This lower half of a 50 g toy quadcopter's body stands on the floor (z = 0, front toward −y) and meets the upper half at z = 18 mm. On its four diagonals it takes 7 mm motor cans 33.9 mm out, ending at z = 13.3 on silicone rings 6.8 across and 3.8 high, squeezed 0.7; bosses with 1.1 mm pilots 21.8 out, above a circuit board at z = 16.4 to 17.2; and 3 mm guard pegs with pilots 41 out, ending at z = 15.2. A battery 23.7 × 8.7 mm, with 2 mm chamfers along its lower side edges, slides in from the rear at z = 3.3 to 12 as far as y = −15.7, with a barb below it at y = 14, 7 mm wide and 1.1 deep with a 45° rear ramp, that must let go at 5 to 15 N, contacts reach it at x = ±5.5, an 8.5 mm camera block rests near y = −15, z = 15, and 200,000 a year must survive 1.5 m falls.

The shell has to be stiff round the motors, springy at the battery and tough at the feet, all in one piece. At 200,000 a year that is an ABS moulding with 1 mm walls. A slide from the rear forms the battery pocket, which therefore widens by 0.5° a side toward its mouth.

Two slits free a tongue in the pocket's floor, 15 mm wide and about 1.25 thick. The barb catches 13 mm from its root, where it gives 7.7 N/mm. Pushing it down 0.7 mm by the barb's 45° ramp takes a pull of 10 to 11 N.

The legs spread to 50 mm from the centre, outside the motors, and are open channels with 1.15 mm walls that need no slide. Each motor cup has a floor at z = 10.2 for the silicone ring, and a 1.6 mm post that stops 0.1 mm below the can. Screw wells open downward under the bosses and pegs. Two forks hold the camera block's lower edge.

CAD program (CadQuery, mm):

```python
"""Lower shell."""

import math
import cadquery as cq

WALL = 1.0
DRAFT, BORE_DRAFT = 1.0, 0.65
SEAM = 18  # where the two shells meet
CORNERS = (45, 135, 225, 315)
CW = CORNERS[::2]
MOTOR_PITCH = 48
POD_X = MOTOR_PITCH / math.sqrt(2)
MOTOR_L = 16
MOTOR_Z = 29.3
PIP_D = 1.4
PIP_H = 0.4
BODY_R, BODY_LEAN = 19.7, 3
BELLY_R, BELLY_Z = 16.4, 12.5
BELLY_BLEND = 2
POD_BLEND = 0.8
ARM = [(13, 4.0, 23.6, 13.4), (18, 3.7, 23.5, 13.7), (22, 3.4, 23.5, 14.3), (26, 3.0, 23.5, 15.2), (31.5, 2.8, 23.4, 15.5)]  # r, half width, top, underside
VENT_W = 1.2
VENT_PITCH = 2.3
VENT_COUNT = 4
BELLY_VENT = (14.3, 17.3)
TAB_ANGLES, TAB_W, TAB_H = (-20, 20, 70, 110, 160), 2.5, 1.2  # tabs that locate the upper shell
POD_R = 5.15
POD_BOTTOM = 9.1
POD_FLOOR = 10.2
POD_CUP_D = 7.2
SLOT_W, SLOT_Z = 2, 15
WIRE_WAY_D = 8.3
WIRE_WAY_Z = 17.2
ANVIL_D, ANVIL_GAP = 1.6, 0.1  # a post backs the motor's cap when a propeller is pressed on
LUG_X, LUG_W, LUG_TOP = 41.6, 6.4, 18.9
FORK_END = 43
LEG = [((41.5, 16.4), (39.6, 12.4), 2.9), ((44.9, 14.2), (42.0, 11.3), 3.1), ((47.1, 11.0), (44.3, 9.1), 3.1), ((48.7, 7.3), (46.3, 6.1), 2.95),
       ((49.9, 3.5), (47.8, 3.0), 2.65), ((50.7, 0), (48.9, 0), 2.25)]  # crown, rim, half width
LEG_LEAN, LEG_WALL = 0.3, 1.15
PEG_X, PEG_Z, PEG_PLAY, PEG_LEAD_IN = 41, 15.2, 0.1, 0.3
CLEAR_D = 1.6
BOSS_D = 3
WELL_D = 3.1
SCREW_X, SCREW_Z = 21.8, 15.2
LENS_Y, LENS_Z, LENS_TILT = -21.4, 18.6, 8
BEZEL_D = 11.2
NOSE_Y = -20.2
NOSE_BACK = -17.6
NOSE_W = 14.6
CHIN_Y, CHIN_Z, NOSE_EDGE = -18.4, 11.9, 0.5
SENSOR_W, SENSOR_T, BARREL_L = 8.5, 2.2, 4.55
SENSOR_PLAY, CRADLE_X, CRADLE_Z = 0.05, 3, 16.2
LENS_PLANE = cq.Plane(origin=(0, LENS_Y, LENS_Z), xDir=(1, 0, 0), normal=(0, -math.cos(math.radians(LENS_TILT)), -math.sin(math.radians(LENS_TILT))))
BAY_W, BAY_L, BAY_Z, BAY_DRAFT, BAY_PLAY = 26.5, 33.4, 1.9, 0.5, 0.15
PACK_W = 23.7
PACK_Z = 3.3
PACK_TOP = 12
PACK_FRONT = -15.7
LATCH_W = 15
LATCH_ROOT = 1.2
LATCH_CATCH = 14.2
LATCH_Z = 1.7
BARB_W = 7
PACK_KEY = 2  # chamfers along the lower edges stop the module at the mouth if it is upside down
CONTACT_X = 5.5
CONTACT_Y = -2.3
CONTACT_W = 2.5
BOARD_R = 17.25
BOARD_Z = 16.4


def slope(degrees):
    return math.tan(math.radians(degrees))


def around(part, angles=CORNERS):
    """Copies of a part, turned about the Z axis."""
    return cq.Workplane().newObject([part.val().moved(cq.Location((0, 0, 0), (0, 0, 1), angle)) for angle in angles])


def post(x, d, z0, z1, draft=0.0):
    """A round post or hole from z0, where it is d across, to z1; a positive draft narrows it on the way."""
    high, far = abs(z1 - z0), d / 2 - abs(z1 - z0) * slope(draft)
    base = cq.Vector(x, 0, min(z0, z1))
    if not draft:
        return cq.Workplane(obj=cq.Solid.makeCylinder(d / 2, high, base))
    low, top = (d / 2, far) if z1 > z0 else (far, d / 2)
    return cq.Workplane(obj=cq.Solid.makeCone(low, top, high, base))


def block(x0, x1, y0, y1, z0, z1):
    return cq.Workplane(origin=((x0 + x1) / 2, (y0 + y1) / 2, (z0 + z1) / 2)).box(abs(x1 - x0), abs(y1 - y0), abs(z1 - z0))


def flared(profile, z0, z1, draft):
    """A sketch's outlines carried from z0 to z1; they widen by the draft on the way."""
    solids = []
    for face in profile:
        wire = face.outerWire()
        wide = wire.offset2D(abs(z1 - z0) * slope(draft), "intersection")[0]
        solids.append(cq.Solid.makeLoft([wire.translate((0, 0, z0)), wide.translate((0, 0, z1))]))
    return cq.Workplane(obj=cq.Compound.makeCompound(solids))


def vents(span, z0, z1):
    """A row of slots that lie along +X."""
    return (
        cq.Workplane(origin=(sum(span) / 2, 0, z0))
        .rarray(1, VENT_PITCH, 1, VENT_COUNT)
        .slot2D(span[1] - span[0], VENT_W)
        .extrude(z1 - z0)
    )


def limb(rows, lean, inset=0.0, past=0.0):
    """A smooth bar through arched sections, each a crown, a rim and a half width; inset shrinks the arch, past carries it beyond the rim."""
    sections = []
    for crown, rim, half in rows:
        way = cq.Vector(crown[0] - rim[0], 0, crown[1] - rim[1])
        plane = cq.Plane(origin=(rim[0], 0, rim[1]), xDir=(0, 1, 0), normal=cq.Vector(0, 1, 0).cross(way))
        wide, high = half - inset + lean * past, way.Length - inset + past
        side = [(wide, -past), (wide - 0.85 * lean * high, 0.85 * high - past), (wide - 1.175 * lean * high, 1.175 * high - past)]
        sections.append(cq.Workplane(plane).bezier(side + [(-u, v) for u, v in reversed(side)]).close().val())
    return cq.Workplane(obj=cq.Solid.makeLoft(sections))


def edges_between(body, one, other):
    """The edges that a face of one kind shares with a face of the other."""
    others = body.faces("%" + other).edges().vals()
    return body.faces("%" + one).edges().filter(lambda edge: any(edge.isSame(e) for e in others))


def arm_ends(body):
    """The edges where the arms run into the pods."""
    return edges_between(body, "BSPLINE", "CONE").filter(lambda edge: math.hypot(edge.Center().x, edge.Center().y) < POD_X)


def arm(inset=0.0):
    """One arm below the seam. With an inset it is the channel inside."""
    return limb([((r, under), (r, SEAM), half) for r, half, _, under in ARM], slope(BODY_LEAN), inset)


def hull(inset=0.0):
    """The round body with its four arms blended in, below the seam. With an inset it is the room inside."""
    rim, end = (BODY_R - inset, 0, SEAM), (BELLY_R - 0.4 * inset, 0, BELLY_Z + inset)
    side = cq.Edge.makeTangentArc(cq.Vector(*rim), cq.Vector(-slope(BODY_LEAN), 0, -1), cq.Vector(*end))
    rest = cq.Wire.makePolygon([cq.Vector(*p) for p in (end, (0, 0, end[2]), (0, 0, SEAM), rim)])
    outline = cq.Wire.assembleEdges([side, *rest.Edges()])
    body = cq.Workplane("XZ").newObject([outline]).toPending().revolve(360, (0, 0, 0), (0, 1, 0))
    body = body.union(around(arm(inset)))
    return edges_between(body, "BSPLINE", "TORUS").fillet(BELLY_BLEND + inset)


def lug(z0, z1, draft):
    """The round-ended block outside a pod; it is LUG_W wide at the seam."""
    half = LUG_W / 2 + (SEAM - z0) * slope(draft)
    return (
        cq.Workplane(origin=(0, 0, z0))
        .moveTo(POD_X + 3, -half)
        .lineTo(LUG_X, -half)
        .threePointArc((LUG_X + half, 0), (LUG_X, half))
        .lineTo(POD_X + 3, half)
        .close()
        .extrude(z1 - z0, taper=draft)
    )


def lens_tube(d, back):
    """A round through the nose, d across, that starts at y = back."""
    return cq.Workplane("XZ", origin=(0, back, LENS_Z)).circle(d / 2).extrude(back - LENS_Y + 2)


def under_leg():
    """All that lies below the curve that the lug's underside and the leg's rims follow."""
    line = [rim for _, rim, _ in LEG]
    start, foot = (POD_X + 2, line[0][1] + 0.4), line[-1]
    return (
        cq.Workplane("XZ")
        .spline([start, *line])
        .lineTo(foot[0], -3)
        .lineTo(start[0], -3)
        .close()
        .extrude((LUG_W + 4) / 2, both=True)
    )


def leg(inset=0.0, past=0.4):
    return limb(LEG[1:] if inset else LEG, LEG_LEAN, inset, past)


def wire_way(z, grow=0.0):
    """The outline of the wire way at z: a round over the pod and a slot to the lug, with the corners between them rounded."""
    r, half, blend = WIRE_WAY_D / 2 + grow, LUG_W / 2 - WALL + grow, 0.8 - grow
    y = half + blend
    x = math.sqrt((r + blend) ** 2 - y ** 2)
    u, v = x * r / (r + blend), y * r / (r + blend)
    end = LUG_X - POD_X
    return (
        cq.Workplane(origin=(POD_X, 0, z))
        .moveTo(x, -half)
        .lineTo(end, -half)
        .threePointArc((end + half, 0), (end, half))
        .lineTo(x, half)
        .tangentArcPoint((u, v), relative=False)
        .threePointArc((-r, 0), (u, -v))
        .tangentArcPoint((x, -half), relative=False)
        .close()
        .val()
    )


def lug_pocket():
    """The socket for the strut's peg, and the way for the lamp leads round the peg and the can."""
    top = LUG_TOP + 1
    way = cq.Solid.makeLoft([wire_way(WIRE_WAY_Z), wire_way(top, (top - WIRE_WAY_Z) * slope(DRAFT))])
    return (
        cq.Workplane(obj=way)
        .union(post(PEG_X, BOSS_D + 2 * PEG_PLAY, PEG_Z, WIRE_WAY_Z, -DRAFT))
        .union(post(PEG_X, BOSS_D + 2 * PEG_PLAY, WIRE_WAY_Z - PEG_LEAD_IN, WIRE_WAY_Z, -45))
    )


def pod_cup():
    """The lower pod's room for the can and its pad, with the shaft that the motor leads climb."""
    shaft = cq.Sketch().push([(POD_X - 4.3, 0)]).rect(2.6, SLOT_W)
    return post(POD_X, POD_CUP_D, POD_FLOOR, SEAM, -BORE_DRAFT).union(flared(shaft, SLOT_Z, SEAM, 2 * DRAFT))


def pod_slots():
    """Four slots in the pod's foot, open to the bottom."""
    slots = (
        cq.Sketch()
        .push([(POD_X, 4.4), (POD_X, -4.4)])
        .rect(SLOT_W, 2.4)
        .reset()
        .push([(POD_X - 4.4, 0)])
        .rect(2.4, SLOT_W)
    )
    return (
        flared(slots, SLOT_Z, POD_BOTTOM - 1, DRAFT)
        .union(block(POD_X + 3, POD_X + POD_R + 0.1, -SLOT_W / 2, SLOT_W / 2, POD_BOTTOM - 1, LEG[0][1][1] - 0.4))
        .cut(post(POD_X, POD_CUP_D, POD_FLOOR, SEAM, -BORE_DRAFT))
        .cut(post(POD_X, POD_CUP_D, POD_BOTTOM - 1, POD_FLOOR))
    )


def lower_corner():
    """The pod's lower half, the lug and the leg."""
    pod = post(POD_X, 2 * POD_R, SEAM, POD_BOTTOM, DRAFT).faces("<Z").edges().fillet(0.4)
    return (
        lug(7, LUG_TOP, DRAFT)
        .cut(block(POD_X, FORK_END + 0.2, -LUG_W, LUG_W, SEAM, LUG_TOP))
        .union(leg())
        .cut(under_leg())
        .cut(leg(LEG_WALL, 0.8))
        .union(pod)
        .cut(post(PEG_X, WELL_D, PEG_Z - WALL, 5, -DRAFT))
        .cut(post(PEG_X, CLEAR_D, PEG_Z - WALL, PEG_Z))
    )


def latch_gaps():
    """Two slits free the latch's tongue from the bay's floor, and a window in it takes the module's barb."""
    high = PACK_Z - LATCH_Z + 1
    slits = (
        cq.Workplane(origin=(0, LATCH_ROOT + BAY_L / 2, LATCH_Z - 1))
        .rarray(LATCH_W + 1, 1, 2, 1)
        .rect(1, BAY_L)
        .extrude(high)
        .edges("|Z")
        .fillet(0.45)
    )
    window = (
        cq.Workplane(origin=(0, LATCH_CATCH - 3.4 / 2, LATCH_Z - 1))
        .rect(BARB_W + 1.4, 3.4)
        .extrude(high)
        .edges("|Z")
        .fillet(0.3)
    )
    return slits.union(window)


def camera_cradle():
    """Two forks take the sensor block's lower edge: a face at the lens's tilt in front, a floor, and a stop behind."""
    rear = LENS_PLANE.toWorldCoords((0, -SENSOR_W / 2, -BARREL_L - SENSOR_T))
    stop, top, base = rear.y + SENSOR_PLAY, CRADLE_Z, BELLY_Z + WALL / 2
    profile = [(NOSE_BACK + 0.1, base), (stop + 1.2, base), (stop + 1.1, top), (stop + 0.35, top), (stop, top - 0.5), (stop, rear.z), (rear.y - 1, rear.z),
               (rear.y - 1, top), (NOSE_BACK + 0.15, top)]
    forks = (
        cq.Workplane(origin=(0, 0, base))
        .pushPoints([(-CRADLE_X, stop), (CRADLE_X, stop)])
        .rect(1.1 * WALL, NOSE_W)
        .extrude(SEAM - base, taper=DRAFT)
    )
    room = block(-NOSE_W, NOSE_W, -SENSOR_W / 2 - SENSOR_PLAY, 0, SENSOR_PLAY - BARREL_L, -BARREL_L - 2 * SENSOR_T)
    room = cq.Workplane(obj=room.val().moved(cq.Location(LENS_PLANE)))
    return (
        cq.Workplane("YZ")
        .polyline(profile)
        .close()
        .extrude(SENSOR_W / 2, both=True)
        .intersect(forks)
        .cut(room.intersect(block(-NOSE_W, NOSE_W, LENS_Y, stop, 0, SEAM)))
    )


def bay_room():
    """The pocket for the battery; it widens to the rear, the way the slide leaves."""
    rear, key = BAY_L / 2 + 1, PACK_KEY + 0.1
    sections = []
    for y, grow in ((PACK_FRONT, BAY_PLAY), (rear, BAY_PLAY + (rear - PACK_FRONT) * slope(BAY_DRAFT))):
        x, low, top = PACK_W / 2 + grow, PACK_Z - grow, PACK_TOP + grow
        points = [(key - x, low), (x - key, low), (x, low + key), (x, top), (-x, top), (-x, low + key)]
        sections.append(cq.Wire.makePolygon([cq.Vector(u, y, v) for u, v in points], close=True))
    return cq.Workplane(obj=cq.Solid.makeLoft(sections, True))


def chin(inset=0.0):
    """The nose below the seam. With an inset it is the room for the camera."""
    sections = []
    for z, wide, front in ((BELLY_Z + inset if inset else CHIN_Z, NOSE_W - 0.6, CHIN_Y), (SEAM, NOSE_W, NOSE_Y)):
        front = NOSE_BACK + (SEAM - z) * slope(2) if inset else front
        section = cq.Sketch().push([(0, (front - 13) / 2)]).rect(wide - 2 * inset, -front - 13).reset()
        if not inset:
            section = section.vertices("<Y").fillet(NOSE_EDGE).reset()
        sections.append(section.moved(cq.Location((0, 0, z))))
    return cq.Workplane().placeSketch(*sections).loft(ruled=True)


def lens_notch():
    return lens_tube(BEZEL_D + 0.3, NOSE_BACK + 0.5)


def contact_slots():
    return (
        cq.Workplane(origin=(0, CONTACT_Y - 1 - 11.2 / 2, PACK_TOP))
        .rarray(2 * CONTACT_X, 1, 2, 1)
        .rect(CONTACT_W + 1.1, 11.2)
        .extrude(SLOT_Z - PACK_TOP)
        .edges("|Z")
        .fillet(0.5)
    )


def make_lower_shell():
    bay = cq.Sketch().rect(BAY_W, BAY_L).vertices("<Y").fillet(1.5).reset()
    shell = flared(bay, BAY_Z, SEAM, 0.6).faces("<Z").edges("not >Y").fillet(0.8)
    shell = shell.union(hull()).union(chin()).union(around(lower_corner()))
    shell = arm_ends(shell).fillet(POD_BLEND)
    shell = shell.cut(hull(WALL)).cut(chin(WALL))

    well = post(SCREW_X, WELL_D, SCREW_Z, BELLY_Z - 1, -DRAFT)
    boss = post(SCREW_X, WELL_D + 2.2, BOARD_Z, BELLY_Z + 0.2, DRAFT / 2)
    shell = shell.union(around(boss))
    for hollow in (pod_cup(), pod_slots(), lug_pocket(), well, post(SCREW_X, CLEAR_D, SCREW_Z, BOARD_Z)):
        shell = shell.cut(around(hollow))
    shell = shell.union(around(post(POD_X, ANVIL_D, MOTOR_Z - MOTOR_L - ANVIL_GAP, POD_FLOOR, -DRAFT)))
    shell = shell.union(around(post(POD_X, PIP_D + 2 * PIP_H, POD_BOTTOM, POD_BOTTOM - PIP_H, 45), CW))

    shell = shell.cut(lens_notch()).union(camera_cradle())
    shell = shell.cut(around(vents(BELLY_VENT, BELLY_Z - 1, BOARD_Z), (0, 180)))
    shell = shell.cut(bay_room()).cut(contact_slots())

    # the tongue is a little thicker than the floor
    tongue = (
        cq.Workplane("YZ")
        .polyline([(LATCH_ROOT - 3, BAY_Z), (LATCH_ROOT - 1, LATCH_Z), (BAY_L / 2, LATCH_Z), (BAY_L / 2, BAY_Z)])
        .close()
        .extrude(LATCH_W / 2 + 0.5, both=True)
    )
    shell = shell.union(tongue).cut(latch_gaps())

    inner = BODY_R - WALL
    tab = (
        cq.Workplane("XZ")
        .polyline([(BOARD_R + 0.3, BOARD_Z - 1.6), (inner - 0.3, BOARD_Z - 1.6), (inner + 0.3, SEAM - 1), (inner + 0.3, SEAM), (inner - 0.12, SEAM),
                   (inner - 0.3, SEAM + TAB_H), (BOARD_R + 0.4, SEAM + TAB_H)])
        .close()
        .extrude(TAB_W / 2, both=True)
    )
    return shell.union(around(tab, TAB_ANGLES))


result = make_lower_shell()
```
